Both ends of a ball screw finish in a 12 mm journal with an M5 thread, and each needs a washer under its M5 × 12 screw. At the drive end a pulley stands 0.5 mm beyond the journal. Its bore has a keyway that reaches 7.8 mm from the axis, and the screw clamps it with 6.5 kN. At the other end a loose plastic guide stops 0.3 mm short of the journal's face and must stay free. It has three 3 mm air holes on a 25 mm circle, which have to remain open. One pattern should serve both places, which makes 600 a year.

One diameter suits both ends. At 20 mm the washer reaches 2.2 mm past the keyway, and at the guide it stops 1 mm inside the air holes.

Clamping the pulley, it spans the open bore and bends like a small plate. At 4 mm thick I get about 250 MPa (3,250 N × 3 mm over 38.7 mm³), which drawn free-cutting steel bears. At 3 mm it would be about 450 MPa, and the washer would dish. The M5 × 12 screw still has at least 7.5 mm in the thread.

It is turned and drilled 5.5 mm on the bar, then parted off. The outer edge has a 0.5 mm chamfer on one side only, so the other face bears to its full width.

The part in build123d (millimetres):

```python
"""End washer."""

from build123d import *

LEAD_IN = 0.5
CLEAR = {5: 5.5, 6: 6.6, 8: 9, 10: 11}  # ISO 273 medium
END_WASHER_D = 20
END_WASHER_T = 4
UP = (Align.CENTER, Align.CENTER, Align.MIN)
DOWN = (Align.CENTER, Align.CENTER, Align.MAX)


def facing(points, z, way=1):
    """Planes at the points of the face at z, which looks along way."""
    return [Plane((x, y, z), z_dir=(0, 0, way)) for x, y in points]


def drill(planes, d, depth, mouth=0):
    """Holes that go into the planes, with a 45 degree lead-in of mouth."""
    with BuildPart(mode=Mode.PRIVATE) as tool:
        with Locations(*planes):
            Cylinder(d / 2, depth, align=DOWN)
            if mouth:
                Cone(d / 2, d / 2 + mouth, mouth, align=DOWN)
    add(tool.part, mode=Mode.SUBTRACT)


def rims(part, *places):
    """The circular edges about z with these (diameter, z)."""
    return [e for e in part.edges().filter_by(GeomType.CIRCLE) for d, z in places
            if abs(e.radius - d / 2) < 1e-3 and (e.arc_center - Vector(0, 0, z)).length < 1e-3]


with BuildPart() as p:
    Cylinder(END_WASHER_D / 2, END_WASHER_T, align=UP)
    chamfer(rims(p, (END_WASHER_D, END_WASHER_T)), LEAD_IN)
    drill(facing([(0, 0)], END_WASHER_T), CLEAR[5], END_WASHER_T)

result = p.part
```
